Closing the back of a 44 mm motor, this cover guides the floating shaft bearing and draws heat from the controller. Measure from its outer face, positive into the motor.

- Housing: end face at 6 mm, bore 40 mm, four M3 threads on a 46 mm circle on the diagonals; twelve-sided outline, 44 mm across flats. Screw heads stay within the outer face.
- Bearing: 15 mm across, from 4 to 9 mm; it slides axially and brings 18 N radially.
- Wave spring behind the bearing: 14.7 mm across, 2.2 mm high as fitted. Its 15.6 mm end turn must stay in the cover during assembly.
- Six power transistors in three radial pairs, at radii 12.8 and 16.9, at 260°, 290° and 320° from the middle of a flat, anticlockwise as seen from inside. Their faces lie at 10.8 mm, under a 2 mm soft pad to be squeezed by about a fifth.
- It may be fitted in any of four positions.

The plant needs 20,000 a year.

Heat and a true bearing seat are wanted from one cheap piece, so the cover is die-cast in zinc, with only the seat, the spigot and the housing face turned.

Twelve ribs, 2.6 mm wide, stand 30° apart between hub and spigot. That is the spacing of the transistor pairs and divides a quarter turn evenly, so a rib meets each pair whichever way the cover goes on. The ribs end at 9.2 mm, which leaves 1.6 mm for the 2 mm pad.

The bearing slides in a 15.01 mm bore with a 0.6 mm lead-in, since it is met blind when the motor is closed. The bore's floor at 1.8 mm leaves the spring its 2.2 mm. A groove of 15.8 x 0.5 mm at the floor catches the spring's end turn, so it cannot fall out when the cover is turned over.

Corner notches 4 mm deep sink the 3 mm screw heads. The cored pockets leave a 2.5 mm outer wall.

The model, in CadQuery:

```python
"""Rear shield, outer face on z = 0, inside up.

REAR_BEARING_Z counts from the motor's front face. BRIDGE_ANGLES are seen from behind the motor; on the cover, seen from inside, each becomes 180 minus the angle.
"""

import math
import cadquery as cq

WIDTH, LENGTH = 44, 90
FLAT, FACET_ANGLE, CORNER_R = 20, 18, 3
SHIELD_T = 6
SCREW_PCD = 46
SCREW_HOLE = 3.4
NOTCH_DEPTH, NOTCH_R, NOTCH_BLEND = 4, 3.4, 0.8
EDGE_R = 0.5
STATOR_BORE = 40
SPIGOT_D, SPIGOT_H = 39.96, 3.2
SHIELD_WALL = 2.5
POCKET_D = 35.5
POCKET_R = 1
REAR_HUB_D, REAR_RIB_W, REAR_RIBS, REAR_RECESS_D = 21, 2.6, 12, 11  # whichever way round the shield goes on, a rib meets each half bridge
STOCK, DRAFT_OUT, DRAFT_IN = 0.3, 1.5, 3  # of the castings
HUB_TOP = SHIELD_T + SPIGOT_H
REAR_BEARING_W = 5
REAR_SEAT_D, REAR_SEAT_LEAD = 15.01, 0.6  # 15 H6, in which the rear outer ring slides
REAR_BEARING_Z = 81
WAVE_GAP = 2.2
WAVE_GROOVE_D = 15.8
WAVE_GROOVE_W = 0.5
SHAFT_TAIL_Z = REAR_BEARING_Z + REAR_BEARING_W
REAR_FLOOR = LENGTH - SHAFT_TAIL_Z - WAVE_GAP
BRIDGE_ANGLES = (220, 250, 280)


def turned_piece(*points):
    """A round piece, from half its section through points (diameter, z)."""
    return (
        cq.Workplane("XZ")
        .polyline([(d / 2, z) for d, z in points])
        .close()
        .revolve(360, (0, 0, 0), (0, 1, 0))
    )


def widening(depth, angle):
    """How much a diameter changes over a drafted depth."""
    return 2 * depth * math.tan(math.radians(angle))


def profile():
    """The twelve-sided outline, the same as the housing's."""
    fall = math.tan(math.radians(FACET_ANGLE))
    corner = (WIDTH / 2 + fall * FLAT / 2) / (1 + fall)
    w, f, c = WIDTH / 2, FLAT / 2, corner
    points = [
        (w, -f), (w, f), (c, c),
        (f, w), (-f, w), (-c, c),
        (-w, f), (-w, -f), (-c, -c),
        (-f, -w), (f, -w), (c, -c),
    ]
    return (
        cq.Sketch()
        .polygon(points + points[:1])
        .vertices(">(1,1,0) or <(1,1,0) or >(1,-1,0) or <(1,-1,0)")
        .fillet(CORNER_R)
    )


def shield_plate():
    """The notched plate, outer face on z = 0, with its spigot and machining stock."""
    parting = SHIELD_T + STOCK
    notch_r = NOTCH_R + widening(NOTCH_DEPTH, DRAFT_IN) / 2
    wall, far = SCREW_PCD / 2 * math.cos(math.radians(45)) - notch_r, WIDTH / 2 + 2
    middle = (wall + far) / 2
    notch_outline = (
        cq.Sketch()
        .push([(middle, middle)])
        .rect(far - wall, far - wall)
        .reset()
        .vertices("<(1,1,0)")
        .fillet(notch_r)
    )
    notch = (
        cq.Workplane("XY")
        .placeSketch(notch_outline)
        .extrude(NOTCH_DEPTH, taper=DRAFT_IN)
        .faces(">Z")
        .edges()
        .fillet(EDGE_R)
    )

    top = cq.Workplane("XY", origin=(0, 0, parting))
    plate = top.placeSketch(profile()).extrude(-parting, taper=DRAFT_OUT)
    for k in range(4):
        plate = plate.cut(notch.rotate((0, 0, 0), (0, 0, 1), 90 * k))
    plate = (
        plate.edges()
        .filter(lambda e: NOTCH_DEPTH / 2 < e.BoundingBox().zlen < NOTCH_DEPTH)
        .filter(lambda e: max(abs(e.Center().x), abs(e.Center().y)) > WIDTH / 2 - 2)
        .fillet(NOTCH_BLEND)
    )
    plate = plate.faces("<Z").edges().fillet(EDGE_R)

    raw = STATOR_BORE + 2 * STOCK
    plate = plate.union(top.circle(raw / 2).extrude(HUB_TOP - parting))

    screw_depth = parting - NOTCH_DEPTH
    screw_holes = (
        cq.Workplane("XY", origin=(0, 0, parting))
        .polarArray(SCREW_PCD / 2, 45, 360, 4)
        .circle((SCREW_HOLE + widening(screw_depth, DRAFT_IN)) / 2)
        .extrude(-screw_depth, taper=DRAFT_IN)
    )
    return plate.cut(screw_holes)


def pockets():
    """The cored pockets between hub and spigot."""
    mouths = (
        cq.Sketch()
        .circle(POCKET_D / 2)
        .circle(REAR_HUB_D / 2, mode="s")
        .parray(WIDTH / 4, 0, 360, REAR_RIBS)
        .rect(WIDTH / 2, REAR_RIB_W, mode="s")
        .reset()
        .vertices()
        .fillet(POCKET_R)
    )
    return (
        cq.Workplane("XY", origin=(0, 0, HUB_TOP))
        .placeSketch(mouths)
        .extrude(SHIELD_WALL - HUB_TOP, taper=DRAFT_IN)
        .faces("<Z")
        .edges()
        .fillet(EDGE_R)
        .rotate((0, 0, 0), (0, 0, 1), 180 - BRIDGE_ANGLES[0])
    )


turned_spigot = turned_piece(
    (SPIGOT_D, SHIELD_T),
    (2 * WIDTH, SHIELD_T),
    (2 * WIDTH, HUB_TOP),
    (SPIGOT_D - 2 * EDGE_R, HUB_TOP),
    (SPIGOT_D, HUB_TOP - EDGE_R),
)
turned_seat = turned_piece(
    (0, REAR_FLOOR),
    (REAR_SEAT_D, REAR_FLOOR),
    (REAR_SEAT_D, HUB_TOP - REAR_SEAT_LEAD),
    (REAR_SEAT_D + 2 * REAR_SEAT_LEAD, HUB_TOP),
    (0, HUB_TOP),
)
recess = turned_piece(
    (0, REAR_FLOOR - STOCK),
    (REAR_RECESS_D - 4 * STOCK, REAR_FLOOR - STOCK),
    (REAR_RECESS_D, REAR_FLOOR + STOCK),
    (0, REAR_FLOOR + STOCK),
)
wave_groove = (
    cq.Workplane("XY", origin=(0, 0, REAR_FLOOR))
    .circle(WAVE_GROOVE_D / 2)
    .extrude(WAVE_GROOVE_W)
)

# The outer face is plain
result = (
    shield_plate()
    .cut(pockets())
    .cut(recess)
    .cut(turned_spigot)
    .cut(turned_seat)
    .cut(wave_groove)
)
```
